Between the two disc packs of a motor coupling we need a rigid middle piece. It lets the coupling take a parallel offset: with the shafts 0.1 mm apart, neither pack may bend by more than 0.6°. The packs' inner faces may lie up to 13 mm apart.

Each pack is 0.6 mm thick and 33.8 mm across, with four holes at 13 mm radius, every 90°. Two opposite holes are screwed to this piece with M2.5 x 5 screws over 1 mm collars. The other two are screwed to the hub beyond, and those collars (5.8 mm) and heads stand 2.4 mm out toward this piece.

A 14 mm motor shaft reaches through one pack and most of the way through the spacer; it must never touch. A wall stands 20.5 mm from the axis. Torque is 2.23 N m at peak, speed up to 6000 rpm, and 20,000 a year are needed.

The distance between packs sets how far they bend. I make the body 9 mm long with pads of 1.2 mm on both faces. The packs' middles are then 12 mm apart, and 0.1 mm of offset bends each by 0.48°.

Each face has two opposite pads, and those of one face stand 90° from those of the other. The packs touch only the pads and flex freely between them. Four M2.5 holes run right through at 13 mm radius. Each is used from its padded end, where a screw carries 2.23 / (2 x 0.013) = 86 N at peak.

At the other end of each hole, a 6.5 mm recess, 1.8 deep, takes the hub's collar and head. These reach 1.2 mm past the face, so 0.6 mm stays free.

The 15 mm bore leaves 0.5 mm round the shaft. The outside is 34 mm, which clears the wall by 3.5 mm. Turned, milled and drilled 7075-T6 keeps it light at speed and its threads strong; the milling clears each face between its pads. It is anodised.

The part in build123d (millimetres):

```python
"""Coupling spacer."""

import math
from build123d import *

COUPLING_D = 34
SPACER_L = 9
SPACER_BORE = 15
PAD_H, PAD_ARC, PAD_INNER_R, PAD_OUTER_R = 1.2, 40, 9.5, 16.7
PACK_R = 13
HEAD_HOLE, HEAD_RECESS = 6.5, 1.8
PAD_ANGLE = 24
BREAK = 0.3
LOW = (Align.CENTER, Align.CENTER, Align.MIN)


def polar(radius, angle):
    return radius * math.cos(math.radians(angle)), radius * math.sin(math.radians(angle))


PACK_AT = [polar(PACK_R, PAD_ANGLE + 90 * k) for k in range(4)]


def turned(points, radius=0, rounded=()):
    """A solid of revolution about Z from (radius, z) points; the listed corners are rounded."""
    with BuildPart() as part:
        with BuildSketch(Plane.XZ) as profile:
            Polygon(*points, align=None)
            if radius:
                fillet([v for v in profile.vertices() if any(math.dist((v.X, v.Y), points[k]) < 0.001 for k in rounded)], radius)
        revolve(axis=Axis.Z)
    return part.part


def pad_outline(angle):
    """Two raised pads, opposite each other, that a disc pack is screwed to."""
    with BuildSketch() as pads:
        for middle in (angle, angle + 180):
            Polygon((0, 0), polar(COUPLING_D, middle - PAD_ARC / 2), polar(COUPLING_D, middle + PAD_ARC / 2), align=None)
        Circle(PAD_OUTER_R, mode=Mode.INTERSECT)
        Circle(PAD_INNER_R, mode=Mode.SUBTRACT)
    return pads.sketch


rim, hole = COUPLING_D / 2, SPACER_BORE / 2
with BuildPart() as spacer:
    add(turned([(hole, 0), (rim - BREAK, 0), (rim, BREAK), (rim, SPACER_L - BREAK), (rim - BREAK, SPACER_L), (hole, SPACER_L)]))
    extrude(pad_outline(PAD_ANGLE + 90), -PAD_H)
    extrude(Plane.XY.offset(SPACER_L) * pad_outline(PAD_ANGLE), PAD_H)
    with Locations(*[(x, y, SPACER_L / 2) for x, y in PACK_AT]):
        Cylinder(2.5 / 2, SPACER_L + 2 * PAD_H, mode=Mode.SUBTRACT)  # M2.5
    with Locations(*PACK_AT[::2], *[(x, y, SPACER_L - HEAD_RECESS) for x, y in PACK_AT[1::2]]):  # room for the hubs' screw heads
        Cylinder(HEAD_HOLE / 2, HEAD_RECESS, align=LOW, mode=Mode.SUBTRACT)

result = spacer.part
```
